Each steered front wheel needs a fixed axle to run on. Datum: the wheel's middle, outward positive.
- Steering knuckle: a steel web 4.76 mm thick, outer face at −43, with a 16 mm hole. The axle stays in it for good.
- Wheel hub: two 17 x 35 x 10 ball bearings, at −38 to −28 and +2 to +12, with a spacer between their inner rings.
- Outside: a 4 mm washer with a 12.5 mm bore, and an M12 lock nut 14.4 mm high, which clamp the inner rings.

A rut can push the wheel up with 1.4 kN at its middle, together with 150 N sideways at the tread, 170 mm below. The wheel comes off for service. Wet soil. 100 a year.

The worst section is the seat at the collar: 1,400 x 38 + 150 x 170 = 78,700 N mm on 16.98 mm gives 164 MPa. So the steel is S355, which yields at 345 MPa in this thickness and also welds well.

The spigot has 0.1 mm of play in its hole and only centres the axle; the weld round the collar holds it. At the web it bears 1,400 x 43 + 150 x 170 = 85,700 N mm. A 3 mm fillet all round, 2.1 mm in the throat, takes that with 85,700 / (π x 11² x 2.1) = 107 MPa, about half of what a fillet on mild steel bears, and stays 2 mm clear of the hub.

From the inside out:
- a spigot 15.9 mm across, 0.5 mm short of the web's back
- a collar 22 mm across and 5 long, which bears on the web and stops the inner bearing
- a seat of 16.98 mm, on which the bearings slide by hand
- an M12 thread out to +33, past the end of the nut

The seat ends at +11, 1 mm inside the bearing's face, so the washer presses on the ring and not on the shaft.

Seat and thread are turned in one chucking, then the spigot. It is zinc plated with the knuckle. Some 8 µm of zinc a side would take up the bearings' play, so the seat is turned to 16.96 mm and comes to its 16.98 mm with the plating.

CAD program (build123d, mm):

```python
"""Stub axle."""

import math
from build123d import *

LEAD_IN = 0.4
RACE_SLIP = 0.02
STEEL = 4.76
HALF_TRACK = 300
HUB_IN = -38
HUB_OUT = 12
HUB_BEARING = (17, 35, 10)
AXLE_END = 33
KINGPIN_Y = 222
KNUCKLE_WEB = 35


def broken(points, size=LEAD_IN):
    """A turned outline (r, z) with a lead-in on each square outside corner."""
    ring, out = [Vector(p) for p in points], []
    sense = sum(p.cross(q).Z for p, q in zip(ring, ring[1:] + ring[:1]))
    for before, p, after in zip(ring[-1:] + ring, ring, ring[1:] + ring[:1]):
        u, v = (p - before).normalized(), (after - p).normalized()
        step = min((p - before).length, (after - p).length)
        cut = step if step < 2 * size else size
        out += [p - u * cut, p + v * cut] if p.X > 0 and u.cross(v).Z * math.copysign(1, sense) > 0.99 else [p]
    return [(p.X, p.Y) for p, q in zip(out, out[1:] + out[:1]) if p != q]


def outline(points, plane=Plane.XZ):
    """A sketch from corners (u, v) or (u, v, radius)."""
    with BuildSketch(plane) as sketch:
        Polygon(*[p[:2] for p in points], align=None)
        for p in points:
            if len(p) > 2:
                fillet(sketch.vertices().sort_by_distance(p[:2])[0], p[2])
    return sketch.sketch


def stub_axle_profile():
    """Along the wheel's axis, from its middle."""
    web, seat = KINGPIN_Y + KNUCKLE_WEB - HALF_TRACK, (HUB_BEARING[0] - RACE_SLIP) / 2
    return broken([(0, web - STEEL + 0.5), (7.95, web - STEEL + 0.5), (7.95, web), (11, web), (11, HUB_IN), (seat, HUB_IN), (seat, HUB_OUT - 1), (6, HUB_OUT - 1), (6, AXLE_END - 1.2),
                   (4.8, AXLE_END), (0, AXLE_END)])


with BuildPart() as part:
    revolve(outline(stub_axle_profile()), Axis.Z)

result = part.part
```
